- Couples a small motor to a replaceable grinding drum. Heights count from the motor's mounting face.
- Motor shaft: 2 mm across, ending at 10.5, with a knurl 2.04 across from 5 up. A boss round it is 1.7 high.
- Drum: plain 2.98 mm shank, 8 long, with the drum's underside at 19.2. Owners swap it with a small hand tool, and any plain 3 mm shank of that length must fit.
- Surroundings: a fixed tube, bore 6.5 mm, outside 9.1, ends at 13.6. Claw dust must not fall into it. From 14 up the sides are open for the tool, with 16.5 mm of free diameter.
- Loads: 10 mNm of torque, and 5 N sideways 28 mm up, at up to 8,500 rpm.
- Quantity: 100,000 a year.

Shaft and drum must share one axis, so both bores are cut in one chucking from free-cutting brass C360. The 2 mm bore is 0.04 mm tight on the knurl and grips about 5 mm of it. The other bore is 3 mm, a stock reamer size, and 8.3 deep, so the 8 mm shank seats with its drum against the sleeve. Below it a 2.8 mm drill hole leaves room for chips.

The body is 5.5 mm across to run free in the tube. Its wall round the shank is only 1.25 mm, too little thread for a set screw. A head 9 mm across and 5 high gives 3 mm, and buries an M2.5 × 3 screw. The same head covers the tube's mouth at a gap of 0.6 mm and slings dust outward.

At 17 mm long, the sleeve ends 0.5 mm above the motor's boss.

The part in CadQuery (millimetres):

```python
"""Sleeve. Z points up from its top face, where the drum seats, 19.2 above the motor's mounting face."""

from math import radians, tan
import cadquery as cq

SLEEVE_D, SLEEVE_L, CHAMFER, BORE_D, BORE_L, PILOT_D, PILOT_L = 5.5, 17, 0.3, 3, 8.3, 2.8, 8.8
HEAD_D = 9
HEAD_H = 5
SET_D = 2.5
SHAFT_D = 2

head, out, bore, pilot, seat = (d / 2 for d in (HEAD_D, SLEEVE_D, BORE_D, PILOT_D, SHAFT_D))
sleeve = (
    cq.Workplane("XZ")
    .polyline([
        (seat + CHAMFER, -SLEEVE_L), (out - CHAMFER, -SLEEVE_L), (out, CHAMFER - SLEEVE_L), (out, -HEAD_H), (head, -HEAD_H),
        (head, -CHAMFER), (head - CHAMFER, 0), (bore + CHAMFER, 0), (bore, -CHAMFER), (bore, -BORE_L), (pilot, -BORE_L), (pilot, -PILOT_L),
        (seat, -PILOT_L - (pilot - seat) / tan(radians(59))), (seat, CHAMFER - SLEEVE_L),
    ])
    .close()
    .revolve(360, (0, 0, 0), (0, 1, 0))
)

# thread for the set screw
set_hole = cq.Workplane("XZ", origin=(0, 0, -HEAD_H / 2)).circle(SET_D / 2).extrude(head)

result = sleeve.cut(set_hole)
```
